The tail of a robot's frame needs a closing panel that carries the controls, 300 a year. Measure from the middle of its upright face. The frame's side walls end 2 mm behind that face, 100 mm apart. Over the frame's lips its outer faces slope inward, at 45 degrees from a line 14.5 mm below the datum and at 40 degrees to the horizontal from a line 14.5 mm above it. The lips' M4 nuts sit ±42 mm across and 64.5 mm down the lower slope, and ±71 mm across and 11.5 mm up the upper one. The deck's underside is 38.5 mm above the datum; a notch in its rear edge, 90 mm wide at its narrowest, leaves the middle open from above to 27 mm behind the upright face. The tyres stand 130 mm from the centre. The panel holds a stop button and a power button (19 mm, heads up to 29 mm), a 22 × 7 mm status light, a 20 mm service socket, and two corner lights, 24 × 9.2 mm, that must show to the side as well. People hit the stop button hard.

A hand strikes the stop button from above, so the buttons go on the upper slope, between the frame's two lips, and 57 mm apart so that neither is hit for the other. The status light sits between them. The socket goes in the lower slope, where drips run off it.

At 300 a year I cut and bend the panel from one piece of 1.5 mm DC01 steel, which needs no mould. The upright face is 29 mm high and 180 mm wide. Upper panel, chin and two wings fold back from its four sides, and the seams between them stay 0.5 mm open so that the flanges don't collide in bending. The wings turn back by 63 degrees and carry the corner lights, which thus show to side and rear.

The chin narrows to 99 mm at its foot, 1 mm less than the frame there. Screw holes are 5 mm for M4, since bent flanges have to meet welded lips. Tumbling breaks the cut edges.

The part in build123d (millimetres):

```python
"""Rear fascia. From the middle of its upright face, x runs across, y up and z outward."""

import math
from build123d import *

SHEET = 1.5
SPINE_Y = 50
FASCIA_Y = 90
FASCIA_LOW = 116
FASCIA_HIGH = 145
WING_ANGLE, WING_L = 63, 20.5
PANEL_ANGLE, PANEL_L = 40, 36
CHIN_ANGLE, CHIN_L, CHIN_WAIST = 45, 73, 61
CHIN_SCREW, PANEL_SCREW = (42, 64.5), (71, 11.5)  # across, and from the bend
SOCKET_AT, SOCKET_D, PANEL_PLAY = 39, 20, 0.6
BUTTON_Y = 28.5
BUTTON_AT = 19
BUTTON_D = 19
STATUS, STATUS_AT = (22, 7), 8.5
CORNER_LIGHT = (24, 9.2)
CORNER_LIGHT_Z = {-1: 125, 1: 129.5}
WIDE = {4: 5, 5: 5.8}  # clearance holes that meet bent or welded work
SIDES = (-1, 1)
DOWN = (Align.CENTER, Align.CENTER, Align.MAX)


def tan(degrees):
    return math.tan(math.radians(degrees))


def sin(degrees):
    return math.sin(math.radians(degrees))


def cos(degrees):
    return math.cos(math.radians(degrees))


def across(half):
    """An outline from its half at +x."""
    return [*half, *[(-x, y) for x, y in reversed(half) if x]]


def drill(plane, places, d, depth, lead_in=0.0):
    """Flat-ended holes into the plane, with a chamfer at the mouth."""
    with Locations(plane), Locations(*places):
        Cylinder(d / 2, depth, align=DOWN, mode=Mode.SUBTRACT)
        if lead_in:
            Cone(d / 2, d / 2 + lead_in, lead_in, align=DOWN, mode=Mode.SUBTRACT)


def setback(angle, t):
    """From the corner of two sheet faces to the start of the bend. The inside radius is t."""
    return (2 * t if angle > 0 else t) * tan(abs(angle) / 2)


def flange(face, at, heading, angle):
    """The plane of a flange that leaves the face at a corner, y along it. The sheet lies below its planes; a positive angle bends down."""
    out = face.x_dir * cos(heading) + face.y_dir * sin(heading)
    return Plane(face.from_local_coords(at), out.cross(face.z_dir), face.z_dir * cos(angle) + out * sin(angle))


def bend(plane, angle, t, width, middle=0.0):
    """The bend at the root of a flange."""
    y = setback(angle, t)
    section = Face(Wire.make_polygon([(middle + x * width / 2, y, z) for x, z in ((-1, 0), (1, 0), (1, -t), (-1, -t))]))
    axis = Axis(plane.from_local_coords((0, y, -2 * t if angle > 0 else t)), plane.x_dir * math.copysign(1, angle))
    revolve(plane * section, axis, abs(angle))


def panel(plane, outline, t):
    """A flat of sheet below the plane."""
    extrude(plane * Face(Wire.make_polygon(outline)), t, dir=-plane.z_dir)


FASCIA_H = FASCIA_HIGH - FASCIA_LOW
FASCIA_Z = (FASCIA_HIGH + FASCIA_LOW) / 2
PANEL = flange(Plane.XY, (0, FASCIA_H / 2), 90, 90 - PANEL_ANGLE)
CHIN = flange(Plane.XY, (0, -FASCIA_H / 2), -90, CHIN_ANGLE)
WINGS = {side: flange(Plane.XY, (side * FASCIA_Y, 0), 90 - 90 * side, WING_ANGLE) for side in SIDES}
CORNER_LIGHTS = {(end, side): WINGS[side].location * Pos(side * (FASCIA_Z - CORNER_LIGHT_Z[end]), WING_L / 2) for end in SIDES for side in SIDES}
CHIN_SCREWS = [(side * CHIN_SCREW[0], CHIN_SCREW[1]) for side in SIDES]
PANEL_SCREWS = [(side * PANEL_SCREW[0], PANEL_SCREW[1]) for side in SIDES]


def make_fascia(end):
    """The shell that nose and tail share."""
    side, top, low = setback(WING_ANGLE, SHEET), setback(90 - PANEL_ANGLE, SHEET), setback(CHIN_ANGLE, SHEET)
    depth = WING_L * sin(WING_ANGLE)
    narrow = FASCIA_Y - side - 0.5
    wide = narrow + (depth + 0.5) / tan(WING_ANGLE)  # the seams at the wings stay 0.5 open
    with BuildPart() as fascia:
        panel(Plane.XY, across([(FASCIA_Y - side, low - FASCIA_H / 2), (FASCIA_Y - side, FASCIA_H / 2 - top)]), SHEET)
        bend(PANEL, 90 - PANEL_ANGLE, SHEET, 2 * narrow)
        panel(PANEL, across([(narrow, top), (wide, depth / cos(PANEL_ANGLE)), (wide, PANEL_L)]), SHEET)
        bend(CHIN, CHIN_ANGLE, SHEET, 2 * narrow)
        panel(CHIN, across([(narrow, low), (wide, depth / sin(CHIN_ANGLE)), (SPINE_Y - 0.5, CHIN_WAIST), (SPINE_Y - 0.5, CHIN_L)]), SHEET)
        for way, wing in WINGS.items():
            root = FASCIA_H / 2 - top - 0.5
            bend(wing, WING_ANGLE, SHEET, 2 * root)
            near = (side + 1) * sin(WING_ANGLE)
            outline = [(root, side), (FASCIA_H / 2 + near, side + 1), (FASCIA_H / 2 + depth, WING_L),
                       (-FASCIA_H / 2 - depth * tan(PANEL_ANGLE), WING_L), (-FASCIA_H / 2 - near * tan(PANEL_ANGLE), side + 1), (-root, side)]
            panel(wing, [(way * x, y) for x, y in outline], SHEET)
            with BuildSketch(CORNER_LIGHTS[end, way]):
                SlotOverall(*CORNER_LIGHT)
            extrude(amount=-SHEET, mode=Mode.SUBTRACT)
        drill(CHIN, CHIN_SCREWS, WIDE[4], SHEET)
        drill(CHIN, [(0, SOCKET_AT)], SOCKET_D + PANEL_PLAY, SHEET)
        drill(PANEL, PANEL_SCREWS, WIDE[4], SHEET)
    return fascia.part


with BuildPart() as fascia:
    add(make_fascia(1))
    with BuildSketch(PANEL):
        with Locations((0, STATUS_AT)):
            SlotOverall(*STATUS)
        with Locations(*[(side * BUTTON_Y, BUTTON_AT) for side in SIDES]):
            Circle((BUTTON_D + PANEL_PLAY) / 2)
    extrude(amount=-SHEET, mode=Mode.SUBTRACT)

result = fascia.part
```
